Design the thread that holds a robot's mounting plate to its frame. The frame rail is an 80 mm square steel tube with 4 mm walls. At each of four points an M16 × 40 screw comes down through a washer and the 15 mm plate, and ends 22 mm below the rail's top face. Each point sees about 5 kN up or down and 2.3 kN sideways, reversing all day, and the screw is tightened to about 60 kN. The plate has to lie flat on the rail. Yearly need: 200.

A 4 mm wall gives an M16 thread two turns, and 60 kN of clamping would dent the tube. So a solid boss goes right through the rail and is welded to it. It is sawn from 32 mm round S235 bar, 80 mm long, flush with the rail's top and bottom, so that both walls share the load and the plate can lie flat.

Square ends would leave the weld no room. In a 32.2 mm hole the bead would stand 1 to 2 mm proud under the plate, and grinding it off would take most of the weld with it. So both ends have a 3 mm × 45° chamfer. The weld fills it and is ground flush, and then bears like the rest of the face.

The 32 mm diameter leaves 8 mm of steel round the thread. Under a plate with an 18 mm clearance hole, the ring that bears is π/4 × (32² − 18²) = 550 mm², which puts the clamping pressure at about 110 MPa. The M16 thread is 30 mm deep for a screw that uses 22 mm. It is tapped in a jig before welding, and the frame is powder coated afterwards, with the thread plugged and the face under the plate masked. Powder would jam the screw, and under 110 MPa it would creep and let the screw slacken.

The part in CadQuery (millimetres):

```python
"""Wedge boss. z = 0 is on the rail's bottom face; the thread opens on the top face, at z = 80."""

import cadquery as cq

TUBE = 80
PITCH = {16: 2}

BOSS_D, WELD_CHAMFER = 32, 3  # the weld fills the chamfer at either end and is ground flush
TAP_D, TAP_DEPTH = 16, 30

result = (
    cq.Workplane("XY")
    .circle(BOSS_D / 2)
    .extrude(TUBE)
    .edges("%CIRCLE")
    .chamfer(WELD_CHAMFER)
    .faces(">Z")
    .workplane(origin=(0, 0, TUBE))
    .cboreHole(TAP_D - PITCH[TAP_D], TAP_D, TAP_DEPTH, TAP_DEPTH + 2 * PITCH[TAP_D])
)
```
